Between the input and output windings of an isolating transformer lies one layer of insulation, and this is it. Datum: the coil's axis and mid-height.

- Input winding inside: 61.4 mm wide; 32.1 mm to the front and 31.1 mm to the rear of the axis; corners 10.1 mm. Its copper ends 1.5 mm short of each flange.
- Flanges 54.2 mm apart.
- Output winding outside: 6.2 mm deep at the sides and front, its copper ending 2.3 mm short of each flange.
- Two sleeved output leads, each needing 2.4 mm, rise past the upper flange 38.5 mm behind the axis and 3.75 mm to either side.
- Creepage between the windings: at least 8 mm.
- Thickness is scarce: at most 0.5 mm between the windings.
- Up to 120 °C, varnished. One per transformer, 10,000 a year.

A plain sleeve from flange to flange fails: the path round its end is 1.5 + 0.3 + 2.3 = 4.1 mm. Wider margins would take copper, so the edges turn outward and climb both flanges as cuffs. The path then runs 1.5 mm to the flange, 6.5 mm behind the cuff, 0.3 mm over its rim and 2 mm back to the copper: 10.3 mm.

Polyester film does this in 0.3 mm, as five turns wound in place. The film is wider than the coil space, and its edges are cut into feathers so that they can fold up round the corners. A turn of uncut crepe tape covers the cuts.

The upper cuff has two notches in its rear rim for the output leads. There the path is 7.7 mm to the lead, 0.3 mm too little, so the lead's own sleeve must supply the rest. It has to run unbroken down past the cuff and the margin as far as the winding; the path to the copper is then 7.7 + 0.3 + 2 = 10 mm. The high-voltage test can prove neither, for 7.7 mm hold its voltage even where the sleeve is split: before the coil is wrapped, the sleeve must be inspected for damage and the place where it ends must be measured.

CAD program (CadQuery, mm):

```python
"""Barrier. Its feathered edges turn up both flanges as cuffs, over the ends of the secondary"""

import cadquery as cq

BOBBIN_H = 57.8
FLANGE_T = 1.8
TUBE_X = 21.8
TUBE_Y = 22.2
TUBE_R = 1.2
CHAMBER = BOBBIN_H - 2 * FLANGE_T
PITCH = 7.5
PRIMARY = 6.5  # 8 layers of 63 turns, 0.805 over the enamel
EXTENSION = 2.4  # 4 layers of 87 turns, 0.576 over the enamel
SECONDARY = 6.2  # 8 layers of 64 turns, 0.762 over the enamel
BARRIER = 0.3
BARRIER_AT = PRIMARY + EXTENSION
SECONDARY_AT = BARRIER_AT + BARRIER
WRAP_AT = SECONDARY_AT + SECONDARY
TAP_ROOM = 1  # at the front, the two tap loops run up the first layer, flat between strips of aramid paper
LEAD_ROOM = 1.8  # at the rear, the secondary's sleeved ends are anchored on its last layer
LEAD_WAY, LEAD_IN = 2.4, LEAD_ROOM / 2
IN_POLES, OUT_POLES, IN_X = 5, 2, PITCH / 2


def row(count):
    """The x of so many poles, slots or ribs at the terminal pitch."""
    return [(i - (count - 1) / 2) * PITCH for i in range(count)]


POLES = [(IN_X + x, -1) for x in row(IN_POLES)] + [(x, 1) for x in row(OUT_POLES)]
LEADS = [("+15", "Primary winding", 1, 1, LEAD_IN), ("0", "Primary winding", 2, 2, TAP_ROOM + LEAD_IN),
         ("-15", "Primary winding", 2, 3, TAP_ROOM + LEAD_IN), ("230", "Primary winding", 1, 4, TAP_ROOM + PRIMARY - LEAD_IN),
         ("230", "Primary extension winding", 1, 4, TAP_ROOM + PRIMARY + LEAD_IN),
         ("400", "Primary extension winding", 1, 5, TAP_ROOM + BARRIER_AT - LEAD_IN),
         ("OUT 0", "Secondary winding", 1, 6, WRAP_AT + LEAD_IN), ("OUT 230", "Secondary winding", 1, 7, WRAP_AT + LEAD_IN)]


def lead_root(pole, build):
    x, side = POLES[pole - 1]
    return x, side * (TUBE_Y + build)


def coil_block(out, high):
    """The rounded block that reaches so far out from the bobbin's tube."""
    front, rear = TAP_ROOM if out else 0, LEAD_ROOM if out > SECONDARY_AT else 0
    return (
        cq.Workplane("XY")
        .box(2 * (TUBE_X + out), 2 * (TUBE_Y + out) + front + rear, high)
        .edges("|Z")
        .fillet(TUBE_R + out)
        .translate((0, (rear - front) / 2, 0))
    )


def coil_layer(start, build, high, leads=()):
    """A layer round the bobbin's tube, less the room of the leads that it is wound round."""
    layer = coil_block(start + build, high).cut(coil_block(start, high))
    if leads:
        roots = [lead_root(pole, out) for *_, pole, out in leads]
        layer = layer.cut(cq.Workplane("XY").pushPoints(roots).circle(LEAD_WAY / 2).extrude(high / 2, both=True))
    return layer


barrier = coil_layer(BARRIER_AT, BARRIER, CHAMBER)
for side, leads in ((-1, ()), (1, LEADS[-OUT_POLES:])):
    cuff = coil_layer(SECONDARY_AT, SECONDARY, BARRIER, leads)
    barrier = barrier.union(cuff.translate((0, 0, side * (CHAMBER - BARRIER) / 2)))

result = barrier
```
